- Purpose: guide one side of a lift-out spray tank into a drone's frame, and refuse the tank if it is turned round.
- Datum: the inner face of the frame's side beam, at mid-height; x along the beam, y into the bay, z up.
- Beam: 64 mm high, with M4 threads at x = 0, z = ±25.
- Tank's wall: y = 16. The rib on this side is 17 mm wide, with its face at y = 9; it slides down along z, centred on x = 0.
- The rib on the tank's other side is 23 mm wide and must not enter.
- Both ribs stand equally far out, and their edges are rounded by 6 mm. The guide across the bay has the same depths and screws as this one.
- The tank's shoulders come to rest at z = 32, so nothing may stand higher.
- Load: a full tank, 315 N, set down askew against one flank.
- Wet with pesticide and grit; used many times a day.
- 500 needed each year.

A channel does both jobs if its groove lies between the two ribs in width. I make it 19 mm: the 17 mm rib has 1 mm on each side, enough for grit and a tired hand, while the 23 mm rib is 2 mm too wide on each side.

The groove's mouth matters as much, because the wide rib's edges are rounded by 6 mm. A 20 mm groove with its mouth rounded by 1.5 mm would overlap them by only 1 mm on each side. With the tank 2 mm further from this guide the rib would slip in, and the tank has 1.8 mm of play that way; one moulded 0.2 mm too narrow would go in turned round. So I round the mouth by only 0.5 mm. Between the centres of the two roundings there are then 4.5 mm along the beam and 1.5 mm across, and the rib clears the mouth when they are 6.5 mm apart: the tank would have to move √(6.5² − 4.5²) − 1.5 = 3.2 mm. One moulded 1.3 mm too narrow is still refused. A narrower one could slip in, so each new tank is tried turned round in a pair of guides.

The profile is 14 mm deep, which leaves 2 mm to the tank's wall. The groove is 9 mm deep over a 5 mm web. Button heads of the M4 screws stand 2.2 mm on that web, and the rib still passes them with 1.8 mm to spare.

Outside it is 36 mm wide, so each flank is 8.5 mm thick. The full 315 N at a flank's edge bends it with 2.8 N m on 730 mm3, about 4 MPa.

The section is constant, so it is extruded in 6063-T6, sawn to 61 mm and drilled twice. That keeps it 2 mm below the tank's shoulders. Anodising resists the spray and the rubbing.

The part in OpenSCAD (millimetres):

```openscad
// Key guide. Its groove takes only the tank's narrow rib, so that the tank goes in one way round.
//
// The origin is the brief's datum, but y is reversed: here the bay lies toward -y.

$fn = 96;

CLEAR_M4 = 4.5;
BOTH = [1, -1];
GUIDE_W = 36;
GUIDE_DEPTH = 14;
KEY_GROOVE_W = 19;
MOUTH_R = 0.5;  // a rounder mouth would let the wide rib slip in
GROOVE_DEPTH = 9;
GUIDE_SCREW_Z = 25;
GUIDE_LOW = -31;
TANK_GUIDE_TOP = 30;
eps = 0.5;

function unit(v) = v / norm(v);

// The arc that rounds the square corner p, between its neighbours a and b
function corner(a, p, b, r) =
    let (u = unit(a - p), v = unit(b - p))
    [for (t = [0 : 360 / $fn : 90]) p + r * (u + v - v * cos(t) - u * sin(t))];

// A square-cornered shape through (x, y, corner radius)
module outline(points) {
    n = len(points);
    xy = [for (p = points) [p.x, p.y]];
    polygon([for (i = [0 : n - 1])
        each corner(xy[(i + n - 1) % n], xy[i], xy[(i + 1) % n], points[i][2])]);
}

module guide_section(groove_w) {
    half = GUIDE_W / 2;
    groove = groove_w / 2;
    outline([
        [-half, 0, 1],
        [-half, -GUIDE_DEPTH, 1.5],
        [-groove, -GUIDE_DEPTH, MOUTH_R],
        [-groove, GROOVE_DEPTH - GUIDE_DEPTH, 1],
        [groove, GROOVE_DEPTH - GUIDE_DEPTH, 1],
        [groove, -GUIDE_DEPTH, MOUTH_R],
        [half, -GUIDE_DEPTH, 1.5],
        [half, 0, 1]
    ]);
}

module guide_holes() {
    depth = GUIDE_DEPTH - GROOVE_DEPTH + 1;
    for (s = BOTH)
        translate([0, eps, s * GUIDE_SCREW_Z])
            rotate([90, 0, 0])
                cylinder(d = CLEAR_M4, h = depth + eps);
}

difference() {
    translate([0, 0, GUIDE_LOW])
        linear_extrude(height = TANK_GUIDE_TOP - GUIDE_LOW)
            guide_section(KEY_GROOVE_W);
    guide_holes();
}
```
